A robot hand needs a shell over the back of its palm, to keep fingers and dust away from a circuit board and five worm wheels. In hand coordinates (X from wrist to knuckles, Y to the thumb, Z out of the back, origin at the wrist end), the shell meets a palm half at z = −2.2 mm and a wrist neck 44 mm wide at x = 0, and rests on a plate whose top is at z = −1.7, through which 2.2 mm tapping screws come up at (72.5, 0), (38, 4) and (11, −20), reaching z = 2.8; the finger pins lie at z = 0, at (92, 28.5), (98, 9.5), (98, −9.5) and (91, −28.5), each with a 16.2 mm wheel in an 18.6 mm wide bracket. The thumb swings about a line along X at y = 20, z = 0, with a fifth such wheel and bracket at x = 24. It takes knocks but no grip load, and 200 are made a year.

I print this shell in PA12 powder. Hoods and bosses grow from the curved wall in one piece, and 200 a year do not pay for a mould. The nylon is tough enough for knocks at a 1.6 mm wall.

The outside is one fair surface from the wrist neck to about 84 mm wide at the knuckles. Four ridges run on from it over the fingers' wheels. Inside they are cut to a 9 mm radius, 0.9 mm clear of the 8.1 mm wheel tips. At 15.2 mm wide on 19 mm centres they stay apart. If they ended at z = 5.6 mm, a curled finger's wheel would show its teeth below that, where a person's fingertip could touch them and be nipped under the ridge. So each ridge has a tongue from its front edge straight down to z = −5 mm, 8 mm wide and 2 mm thick, centred on the wheel, with its back 9 mm in front of the pin; there it stands free in the 9.4 mm slot of the finger's fork. At its root, where the ridge's front slopes back, it is only 1.1 mm thick: 10 N level with the pin load it there to nearly 40 MPa, and printed PA12 bears about 48 MPa. A hard knock can crack it, so look at these roots at each service, and replace a shell that has a cracked one. The thumb's wheel lies under the shell itself, but its teeth would be bare toward the open thumb's side. It has a like tongue from the shell's inside down to z = −5 mm, centred on x = 24 mm, with its back at y = 29 mm. Pressed with 10 N level with the pin, this longer tongue bends by about 0.5 mm, and has 0.9 mm to the teeth.

Three 6.4 mm bosses reach down to the plate, each with a 1.7 mm pilot hole, 7 mm deep, which the screws enter by 4.5 mm; behind their points, 2.7 mm of that is full thread. The front edge is notched round the two outer brackets, which stand further back, and the thumb's side is cut away where the thumb swings. Left at that, both would let dust in: above the brackets, whose tops are at z = 7.5 mm, the front would be open by 3.9 mm between the ridges and by 1.4 mm under them, and beside the little finger's bracket by about 3 mm. So the shell has a 1.6 mm wall inside its front edge, down to z = 4 mm behind the brackets and to the seam beside the outer two; it leaves slits of 0.5 to 1 mm. The palm half is open by 3 to 4 mm under the brackets, and I ask its designer for a like wall, up to z = −17.5 mm there and to the seam beside the outer two. The thumb's side must stay open and still lets dust in, so I ask the circuit board's designer for an acrylic lacquer about 0.05 mm thick, with the sockets masked. Nor can the shell close the moving forks: dust still reaches the wheels, which must be cleaned and greased afresh at each service.

CAD program (build123d, mm):

```python
"""Hand back."""

import functools
import math
from types import SimpleNamespace as Sizes
from build123d import *

X_OUT = dict(x_dir=(0, 0, 1), z_dir=(1, 0, 0))
PALM_ROWS = ((0, -17, 0, 17, 22, 2.4), (11, -19, 11, 16.5, 32, 2.8), (32, -22, 32, 19, 38, 2.9), (58, -25, 58, 18, 41, 3.2), (74, -25, 74, 15, 42, 3.8), (84, -22, 84, 13, 41.5, 4.6))
PALM_WALL, PALM_SEAM = 1.6, -2.2
FRAME = Sizes(low=-4.7, t=3, half=24, front=67, tenon=-13, tenon_half=10, play=0.15)
FRAME_TOP = FRAME.low + FRAME.t
SHELL_SCREWS = ((72.5, 0), (38, 4), (11, -20))
FINGERS = {"index": (92, 28.5, 63), "middle": (98, 9.5, 67), "ring": (98, -9.5, 98), "little": (91, -28.5, 98)}  # knuckle x, y, and bend
SWING_AT = (24, 20, 0)
GEARMOTOR = Sizes(d=12, length=28, face=-13, pilot=5, shaft=3, flat=1.2, shaft_length=15, screws=4.5)
KNUCKLE = Sizes(back=-9, front=8.2, left=-8.3, right=10.3, gap=(-6.25, 7.8), milled=-7.5, relief=0.3, hood=8.9, tab=-21.5, tab_top=1.3, screws=((-17.5, -4.5), (-17.5, 4.5)))
GUARD = Sizes(back=9, front=11, half=4, low=-5)  # the tongue in front of a wheel's teeth, measured from the wheel's pin
# The wall inside the front edge, as (back x, from y, to y, lower edge): over the heads of the knuckles' screws, and down past the seam beside the outer knuckles
FRONT_WALL = ((82.4, -50, 50, 4), (76.9, 18.1, 50, 4), (75.9, -50, -16.1, 4), (76.9, 36.8, 50, PALM_SEAM - 1), (75.9, -50, -36.8, PALM_SEAM - 1))
DOWN = (Align.CENTER, Align.CENTER, Align.MAX)


def polar(r, angle):
    return r * math.cos(math.radians(angle)), r * math.sin(math.radians(angle))


def circle_of(pcd, count, start=0):
    return [polar(pcd / 2, start + k * 360 / count) for k in range(count)]


def turned(profile, plane=Plane.XY, mode=Mode.ADD):
    """Revolves (r, z) points about the plane's normal."""
    section = Face(Wire.make_polygon([plane.from_local_coords((r, 0, z)) for r, z in profile]))
    revolve(section, Axis(plane.origin, plane.z_dir), mode=mode)


def holes(plane, spots, d, depth):
    """Plain holes that go into the face on this plane."""
    with Locations(*(plane.location * Pos(u, v) for u, v, *_ in spots)):
        Cylinder(d / 2, depth, align=DOWN, mode=Mode.SUBTRACT)


def outline(points, plane=Plane.XY):
    """A face through points (u, v) or (u, v, corner radius)."""
    face = Face(Wire.make_polygon([(u, v, 0) for u, v, *_ in points]))
    for u, v, *radius in points:
        if radius:
            face = face.fillet_2d(radius[0], [face.vertices().sort_by_distance((u, v, 0))[0]])
    return plane * face


def sections(rows, inset, full_both, count=24):
    """Points on the half sections (Y above 0) of a fair surface that the rows control, moved inward by inset."""
    for _ in range(2):
        cuts = [[p + (q - p) * t for p, q in zip(a, b)] for a, b in zip(rows, rows[1:]) for t in (0.25, 0.75)]
        rows = [rows[0], *cuts[1:-1], rows[-1]]
    rings = []
    for x0, z0, x1, z1, depth, full, *lean in rows:
        middle, half, ring = Vector(x0 + x1, 0, z0 + z1) / 2, Vector(x1 - x0, 0, z1 - z0) / 2, []
        for u, v in circle_of(2, 2 * count):
            n = full if u > 0 or full_both else 2
            size = (abs(u) ** n + abs(v) ** n) ** (1 / n)
            ring.append(middle + (half * u + Vector(0, depth * v, 0)) / size - half.normalized() * sum(lean) * (1 - (u / size) ** 2))
        rings.append(ring)
    net = []
    for k, ring in enumerate(rings):
        middle, points = (ring[0] + ring[count]) / 2, []
        for i, p in enumerate(ring[:count + 1]):
            along = rings[k + 1][i] - rings[k - 1][i] if 0 < k < len(rings) - 1 else (ring[0] - middle).cross(Vector(0, 1, 0))
            normal = along.cross(ring[i + 1] - ring[i - 1]).normalized()
            points.append(p + normal * math.copysign(1, normal.dot(middle - p)) * inset)
        net.append(points)
    return net


@functools.cache
def skin(rows, inset=0, full_both=False):
    """The solid inside the surface through the rows' sections."""
    half = Face.make_surface_from_array_of_points(sections(rows, inset, full_both), tol=0.04, min_deg=3, max_deg=3)
    sides = [half, half.mirror(Plane.XZ)]
    mouths = half.edges().sort_by(Axis.Y)[-2:]
    return Solid(Shell(sides + [Face(Wire([edge, edge.mirror(Plane.XZ)])) for edge in mouths]))


def side_view(points, y0, y1, mode=Mode.ADD):
    """Extrudes an (x, z) outline from y0 to y1."""
    extrude(outline(points, Plane.XZ.offset(-y0)), amount=y1 - y0, dir=(0, 1, 0), mode=mode)


def pin_holes(bores, origin=Location()):
    """Holes (x, z, diameter, from y, to y) along Y."""
    for x, z, d, y0, y1 in bores:
        holes(Plane(origin * Plane.XZ.offset(-y0).location), [(x, z)], d, y1 - y0)


KNUCKLES = {name: Pos(x, y, 0) for name, (x, y, _) in FINGERS.items()} | {"thumb swing": Pos(SWING_AT) * Rot(0, 0, 90)}


def hand_shell(keep, boss_end):
    """One half of the palm's skin, with bosses that reach to the frame."""
    way, (x, y, _) = 1 if keep == Keep.TOP else -1, SWING_AT
    with BuildPart() as part:
        add(skin(PALM_ROWS, 0, True))
        with BuildPart(mode=Mode.SUBTRACT):
            add(skin(PALM_ROWS, PALM_WALL, True))
            holes(Plane.XY.offset(boss_end + 15 + 15 * way), SHELL_SCREWS, 6.4, 30)
            for back, y0, y1, low in FRONT_WALL:  # stays solid here; the knuckles' notches then leave a wall
                side_view([(back, low), (110, low), (110, 30), (back, 30)], y0, y1, Mode.SUBTRACT)
        split(bisect_by=Plane.XY.offset(PALM_SEAM), keep=keep)
        for knuckle_x, knuckle_y, _ in FINGERS.values():  # the knuckles stand in the front edge
            side_view([(knuckle_x + GEARMOTOR.face - 0.5, -30), (110, -30), (110, 30), (knuckle_x + GEARMOTOR.face - 0.5, 30)],
                      knuckle_y + KNUCKLE.left - 0.5 - 9 * (knuckle_y < -10), knuckle_y + KNUCKLE.right + 0.5 + 9 * (knuckle_y > 10), Mode.SUBTRACT)
        side_view([(-1, -30), (x + 7, -30), (x + 7, 3), (x - 7, 3), (x - 7, PALM_SEAM), (-1, PALM_SEAM)], y - 4, 50, Mode.SUBTRACT)  # the thumb base swings here
        side_view([(-1, -30), (x + 29, -30), (x + 29, -16.5), (x + 12, -15), (x + 7, -12), (5, -12), (-1, -9)], y - 11, 50, Mode.SUBTRACT)
        with BuildPart(mode=Mode.SUBTRACT):
            turned([(10, -21), (40, -21), (40, 29), (22, 29), (18.5, 25.5), (15, 12)], Plane(SWING_AT, **X_OUT))
            side_view([(0, -30), (60, -30), (60, 1), (0, 1)], y, 60, Mode.INTERSECT)
    return part.part


with BuildPart() as part:
    add(hand_shell(Keep.TOP, FRAME_TOP))
    with BuildPart(mode=Mode.PRIVATE) as ridge:  # runs out over a knuckle and hoods its wheel
        side_view([(-26, KNUCKLE.hood), (0, KNUCKLE.hood), (0, 5.6), (10.4, 5.6), (6, 11, 6), (-16, 13.4, 20), (-26, 10.5)], -7.4, 8.6)
        pin_holes([(0, 0, 2 * KNUCKLE.hood + 0.2, -10, 10)])
        with BuildSketch(Plane.YZ):
            add(outline([(-7, 0), (8.2, 0), (8.2, 14, 5), (-7, 14, 5)]))
        extrude(amount=30, both=True, mode=Mode.INTERSECT)
        side_view([(GUARD.back, GUARD.low), (GUARD.front, GUARD.low), (GUARD.front, 5.6), (GUARD.back, 6.6)], -GUARD.half, GUARD.half)  # keeps fingertips off the teeth
    with Locations(*(KNUCKLES[name] for name in FINGERS)):
        add(ridge.part)
    with BuildPart():  # the tongue for the thumb's wheel, rooted in the shell's wall
        x, y, _ = SWING_AT
        side_view([(x - GUARD.half, GUARD.low), (x + GUARD.half, GUARD.low), (x + GUARD.half, 20), (x - GUARD.half, 20)], y + GUARD.back, y + GUARD.front)
        add(skin(PALM_ROWS, PALM_WALL / 2, True), mode=Mode.INTERSECT)
    holes(Plane.XY.offset(FRAME_TOP + 7), SHELL_SCREWS, 1.7, 7)

result = part.part
```
